The upper arm of a robot needs a hollow link between its shoulder and elbow housings, for up to 204 N m of bending and with the arm's electrical leads passing through. The housings' sockets face each other with their mouths 273 mm apart; each is 100 in bore, 12.5 deep and 109 across outside, or 114 with the rubber band that hides its screws, takes 16 M4 screws that enter 6 mm behind the mouth and lean 8° to draw the faces together, and has a slot for a 5 mm dowel 4 mm behind it, the two slots in one line. People touch the arm and lean on it, air hoses are strapped round it, and it is wiped down between hires. One goes into each of 600 robots a year.

Bending decides the section, and a round tube also leaves the middle free for the leads. At 80 outside and 73 inside, the section modulus is 15,400 mm³, so 204 N m gives 13 MPa. The 6061-T6 is far from yield; the diameter is there for stiffness.

Each end flares to 114 to meet its housing flush, over 24 mm. The curve leaves the tube smoothly, but alone it would meet the 2 mm land at the rim in a sharp edge of about 105°, which can catch a hand. That edge is therefore rounded to a radius of 1 mm at both ends, which leaves 1.2 mm of the land at the full 114, flush with the band. The spigots are 99.95 across, 12 long and 8 thick in the wall, which lets the M4 screws engage by about 6 mm. Inside, a short cone leads from their 84 bore to the 73 of the tube.

At 600 a year I turn it from thick tube rather than pay for a casting die. Both spigots are turned first, then the waist against a centre. The leaning threads and the two dowel seats are made in a jig; the outside is left bare, as 6061 stands wiping.

CAD program (build123d, mm):

```python
"""Upper tube."""

from collections import namedtuple
from math import pi
from types import SimpleNamespace as Sizes
from build123d import *

UPPER_ARM = 425
FOREARM = 392
YAW = 120  # the shoulder axis, from +X
LEAN = 17  # the upper arm, back from upright
RISE = 7  # the forearm, above level
SEAM = 1  # between two links that turn on each other
SLIP = 0.05  # play of a spigot in its socket
DOWEL_GRIP = DOWEL_PLAY = 0.02  # of a dowel in the piece that holds it, and in the one that it locates
LEAD_IN = 0.5
PITCH = {2: 0.4, 2.5: 0.45, 3: 0.5, 4: 0.7, 5: 0.8, 6: 1, 8: 1.25}
BUTTON_HEAD = {3: (5.7, 1.65, 2), 4: (7.6, 2.2, 2.5)}  # ISO 7380: head, height, key
SUNK_BY = 0.3
WIDE = Sizes(name="Wide", d=114, seat=109, width=12, socket=100, cast_bore=97, spigot_bore=84, screw=4, screws=16, dowel=5, dowel_length=8, dowel_depth=4.5)
NARROW = Sizes(name="Narrow", d=78, seat=74, width=10, socket=67, cast_bore=64, spigot_bore=54, screw=3, screws=10, dowel=4, dowel_length=6, dowel_depth=3.5)
COUPLING_THREAD = 7.5
SCREW_LEAN = 8
CLOCK_Z = 4
Round = namedtuple("Round", "bore d width")
BRIDGE_ANGLE = 135
LARGE = Sizes(
    name="Large", d=116, port=WIDE, port_z=67, port_x=76, blend=(5, 24, 16),
    rim_z=118, rim_slope=20, bead=4, bead_proud=1.5,
    top=154, crown=2, cap_round=12, cap_draft=3, cap_wall=2.5, cap_circle=92, cap_phase=90, boss_z=92,
    bore=110.5, room=106, window=40,
    output_z=7, flange_z=-4, collar=104, collar_z=4, output_pilot=67, output_circle=76, output_screw=4, output_length=20, output_screws=16,
    dowel=4, tube=19, tube_bore=16, tube_flat=0.5,
    spline_d=85, race_d=110, race_z=16, race_vee=4, brim=3.5, plate_z=41, pitch_d=64, wave_width=10,
    ring_circle=102, ring_screw=4, ring_length=40, ring_screws=12,
    casing_z=44, shoulder_z=48, shoulder=14, casing_d=84, plate_pilot=82, rear_z=94, rear_wall=10,
    shaft_bore=20, head=37.5, wave_circle=31, wave_screw=3, wave_length=12,
    nose_seal=Round(22, 28, 4), seal=Round(35, 42, 4), front=Round(30, 42, 7), rear=Round(25, 37, 7),
    stator_d=80, stator_bore=50, stator_z=48, stack=30, winding=5, rotor_bore=29, shrink=0.1, lead_r=36, lead_hole=8,
    brake_d=68, brake_height=16, hub_d=30, brake_circle=61, rear_screw=3, brake_length=25, pillar=25, pillar_circle=76, pillar_phase=60,
    encoder_d=35, pole=1.5, board_d=102, motor_notch=76, bundle=5, arch=26, motor_wire="AWG16 PTFE", motor_amps=10,
    tails={"J1": 40, "J2": 50, "J3": 48, "J4": 52, "J5": 112, "J6": 62, "J7": 40, "J8": 76},
    sockets={"J1": (25, 290), "J2": (24, 226), "J3": (28, 29), "J4": (31, -28), "J5": (26, BRIDGE_ANGLE), "J6": (42, 256), "J7": (25, 256), "J8": (37, 78)})
SMALL = Sizes(
    name="Small", d=80, port=NARROW, port_z=45, port_x=60, blend=(4, 18, 14),
    rim_z=80, rim_slope=21, bead=3.5, bead_proud=1.2,
    top=120, crown=1.5, cap_round=7, cap_draft=1.5, cap_wall=2, cap_circle=63, cap_phase=60, boss_z=61,
    bore=74, room=72, window=30,
    output_z=6, flange_z=-3, collar=70, collar_z=3, output_pilot=37, output_circle=44, output_screw=3, output_length=16, output_screws=8,
    dowel=3, tube=12, tube_bore=10, tube_flat=0.2,
    spline_d=50, race_d=70, race_z=12, race_vee=3, brim=3, plate_z=29.5, pitch_d=36, wave_width=7,
    ring_circle=64, ring_screw=3, ring_length=30, ring_screws=8,
    casing_z=32, shoulder_z=35, shoulder=8, casing_d=57, rear_z=65, rear_wall=8,
    shaft_bore=13, head=25, wave_circle=20.5, wave_screw=2, wave_length=8,
    nose_seal=Round(15, 21, 4), seal=Round(24, 30, 4), front=Round(20, 27, 4), rear=Round(17, 26, 5),
    stator_d=50, stator_bore=31, stator_z=39, stack=13, winding=3.5, rotor_bore=19, shrink=0.08, lead_r=23, lead_hole=7,
    brake_d=45, brake_height=13, hub_d=20, brake_circle=40, rear_screw=2.5, brake_length=20, pillar=22, pillar_circle=51, pillar_phase=30,
    encoder_d=30, pole=1.28, board_d=70, motor_notch=90, bundle=3.5, arch=25, motor_wire="AWG22 PTFE", motor_amps=2,
    tails={"J1": 32, "J2": 40, "J3": 44, "J4": 44, "J5": 72, "J6": 52},
    sockets={"J1": (21, 296), "J2": (19.5, 100), "J3": (21, 60), "J4": (26.5, -30), "J5": (28, 116), "J6": (22, 248)})
TAB_REACH = 6
PILOT_HEIGHT = 2
PLATE_PILOT = 2
TUBE_COLLAR = 0.8
BOARD = 1.6
ENCODER_HEIGHT = 4.5
OUTPUT_RING_HEIGHT = 6.5
ENCODER_LIP = 1
ENCODER_SHIM = 0.3
SENSOR_HEIGHT, AIR_GAP, POLE_PAIRS, TRACK_PITCH = 0.9, 0.4, 32, 3.6
CAP_PILLAR = 50
BRACKET_PEG = 2
TUBE_D = 80
TUBE_BORE = 73
UPPER_FLARE = 24
FLARE_LAND = 2
FLARE_ROUND = 1  # of the edge between flare and land, where hands pass
BEND_OFFSET = 67
PEDESTAL = 450  # its whole height, from the floor to the arm's base
BASE_HEIGHT = 54
for joint in (LARGE, SMALL):
    joint.shaft_end = joint.rear.bore - 1
    joint.pilot_end = joint.output_z + PILOT_HEIGHT
    joint.tube_stop = joint.pilot_end - joint.nose_seal.width
    joint.nose_z = joint.tube_stop + TUBE_COLLAR + 0.5
    joint.cam_z = joint.pilot_end + 1
    joint.cam_bore = joint.nose_seal.bore + 0.5
    joint.wave_seat_z = joint.cam_z + joint.wave_screw + SUNK_BY
    joint.wave_end = joint.cam_z + joint.wave_width
    joint.brim_z = joint.plate_z - joint.brim
    joint.brim_bore = joint.spline_d + 1
    joint.brim_seal = joint.brim_bore + 3
    joint.plate_end = joint.casing_z + PLATE_PILOT
    joint.coil_in, joint.coil_out = joint.stator_bore + 2, joint.stator_d - 4
    joint.front_bearing_z = joint.plate_end - joint.front.width
    joint.seal_z = joint.front_bearing_z - 2 - joint.seal.width
    joint.rear_bearing_z = joint.rear_z - joint.rear_wall
    joint.hub_z = joint.rear_z + 1
    joint.brake_top = joint.rear_z + joint.brake_height
    joint.board_z = joint.rear_z + joint.pillar
    joint.board_top = joint.board_z + BOARD
    joint.motor_ring_z = joint.board_z - SENSOR_HEIGHT - AIR_GAP - ENCODER_HEIGHT
    joint.output_ring_z = joint.board_top + SENSOR_HEIGHT + AIR_GAP
    joint.tube_end = joint.output_ring_z + OUTPUT_RING_HEIGHT - ENCODER_LIP - ENCODER_SHIM
    joint.sensor_r = round(POLE_PAIRS * joint.pole / pi - TRACK_PITCH / 2, 1)
    joint.port_lead_r = joint.brake_circle / 2 + TAB_REACH + joint.bundle / 2
    joint.bracket = Pos(0, 0, joint.board_top) * Rot(0, 0, joint.pillar_phase - 60)
    joint.peg = Pos(-joint.encoder_d / 2 - 1.5 - BRACKET_PEG / 2, 0)
    joint.lead_gap = (joint.casing_d + joint.room) / 4
    joint.well_z = joint.boss_z + CAP_PILLAR
    joint.rim = Pos(0, 0, joint.rim_z) * Rot(0, -joint.rim_slope, 0)
    joint.port_face = Pos(joint.port_x, 0, joint.port_z) * Rot(0, 90, 0)
SMALL.plate_pilot = SMALL.stator_d
UPPER_LENGTH = UPPER_ARM - 2 * LARGE.port_x
BASE_FACE = Pos(0, 0, BASE_HEIGHT)
ACROSS_SEAM = Pos(0, 0, -SEAM)
BASE = Pos(0, 0, PEDESTAL)
J1 = BASE * BASE_FACE * Pos(0, 0, SEAM) * Rot(0, 0, YAW)
J2 = J1 * LARGE.port_face * Pos(0, 0, SEAM) * Rot(0, 0, 180 + LEAN)
J3 = J2 * Pos(UPPER_ARM, 0, 0) * Rot(0, 0, 180)
BEND = J3 * ACROSS_SEAM * Rot(0, 0, 90 - LEAN + RISE)
J4 = BEND * Pos(FOREARM, 0, SMALL.port_z - BEND_OFFSET) * Rot(0, 180, 0)
J5 = J4 * ACROSS_SEAM * Rot(0, 0, 180 + RISE) * SMALL.port_face.inverse()
J6 = J5 * ACROSS_SEAM * Rot(0, 0, 90) * SMALL.port_face.inverse()
TOOL = Pos(J6.position)
LARGE.places, SMALL.places = (J1, J2, J3), (J4, J5, J6)
Bore = namedtuple("Bore", "place d depth kind blind sink pitch", defaults=("plain", False, 0, None))
DOWN = (Align.CENTER, Align.CENTER, Align.MAX)
FLIP = Rot(180, 0, 0)


def tapped(places, d, depth, blind=False, pitch=None):
    return [Bore(place, d, depth, "tap", blind, 0, pitch or PITCH[d]) for place in places]


def first_drill(hole):
    """Diameter and depth of the drill that goes before the tap or reamer."""
    if hole.kind == "tap":
        return round(hole.d - hole.pitch + 0.001, 2 if hole.d < 3 else 1), hole.depth + 3 * hole.pitch * hole.blind
    if hole.kind in ("ream", "seat"):
        return round(hole.d - 0.2, 1), hole.depth + (hole.blind and hole.kind == "ream")
    return hole.d, hole.depth


def drill(holes):
    for hole in holes:
        with Locations(hole.place):
            Cylinder(hole.d / 2, hole.depth, align=DOWN, mode=Mode.SUBTRACT)
            if hole.blind:
                d, depth = first_drill(hole)
                Cylinder(d / 2, depth, align=DOWN, mode=Mode.SUBTRACT)
        if hole.sink:
            with Locations(hole.place * Pos(0, 0, 0.1)):
                Cone(hole.d / 2 - 0.2, hole.sink / 2 + 0.1, (hole.sink - hole.d) / 2 + 0.3, align=DOWN, mode=Mode.SUBTRACT)


def circle(d, z, count, phase=0, facing=Location()):
    return [Rot(0, 0, phase + 360 * k / count) * Pos(d / 2, 0, z) * facing for k in range(count)]


def radial(d, z, count, phase=None):
    return circle(d, z, count, 180 / count if phase is None else phase, Rot(0, 90, 0))


def coupling_screws(c, face=Location(), depth=None):
    """The screws of a socket whose mouth is at face and looks along its +z: their heads' seats, or the places at this depth under the band."""
    depth = BUTTON_HEAD[c.screw][1] + SUNK_BY if depth is None else depth
    return [face * place * Rot(0, SCREW_LEAN, 0) * Pos(0, 0, -depth) for place in radial(c.seat, -c.width / 2, c.screws)]


def clock_place(c, face=Location()):
    return face * radial(c.socket, -CLOCK_Z, 1, 0)[0]


def spigot_holes(c, face):
    wall = (c.socket - c.spigot_bore) / 2 + 0.5
    return (tapped(coupling_screws(c, face, (c.seat - c.socket) / 2 - 0.2), c.screw, min(COUPLING_THREAD, wall), COUPLING_THREAD < wall)
            + [Bore(clock_place(c, face), c.dowel - DOWEL_GRIP, c.dowel_depth, "seat", True)])


UPPER_ENDS = (Location(), Pos(0, 0, UPPER_LENGTH) * FLIP)
UPPER_TUBE_HOLES = [hole for end in UPPER_ENDS for hole in spigot_holes(WIDE, end)]


def flared_end(c, flare, length, d=TUBE_D, bore=TUBE_BORE):
    """A spigot, its shoulder at z = 0, a hollow flare, and the tube up to length."""
    with BuildPart(mode=Mode.PRIVATE) as end:
        with BuildSketch(Plane.XZ):
            with BuildLine():
                spigot, mouth = (c.socket - SLIP) / 2, c.spigot_bore / 2
                Polyline((d / 2, flare), (d / 2, length), (bore / 2, length), (bore / 2, 8), (mouth, 0), (mouth, -c.width), (spigot - LEAD_IN, -c.width),
                         (spigot, LEAD_IN - c.width), (spigot, 0), (c.d / 2, 0), (c.d / 2, FLARE_LAND))
                TangentArc((d / 2, flare), (c.d / 2, FLARE_LAND), tangent=(0, -1))
            make_face()
            fillet(vertices().sort_by_distance((c.d / 2, FLARE_LAND, 0))[0], FLARE_ROUND)
        revolve(axis=Axis.Z)
    return end.part


WIDE_SOCKETS = [BASE * BASE_FACE, *(j * LARGE.port_face for j in LARGE.places), BEND]
NARROW_SOCKETS = [*(j * SMALL.port_face for j in SMALL.places), TOOL * ACROSS_SEAM]
LARGE.outputs = [WIDE_SOCKETS[k] * Pos(0, 0, SEAM) for k in (0, 1, 4)]
SMALL.outputs = [socket * Pos(0, 0, SEAM) for socket in NARROW_SOCKETS[1:]]

half = flared_end(WIDE, UPPER_FLARE, UPPER_LENGTH / 2)
with BuildPart() as part:
    with Locations(*UPPER_ENDS):
        add(half)
    drill(UPPER_TUBE_HOLES)

result = part.part
```
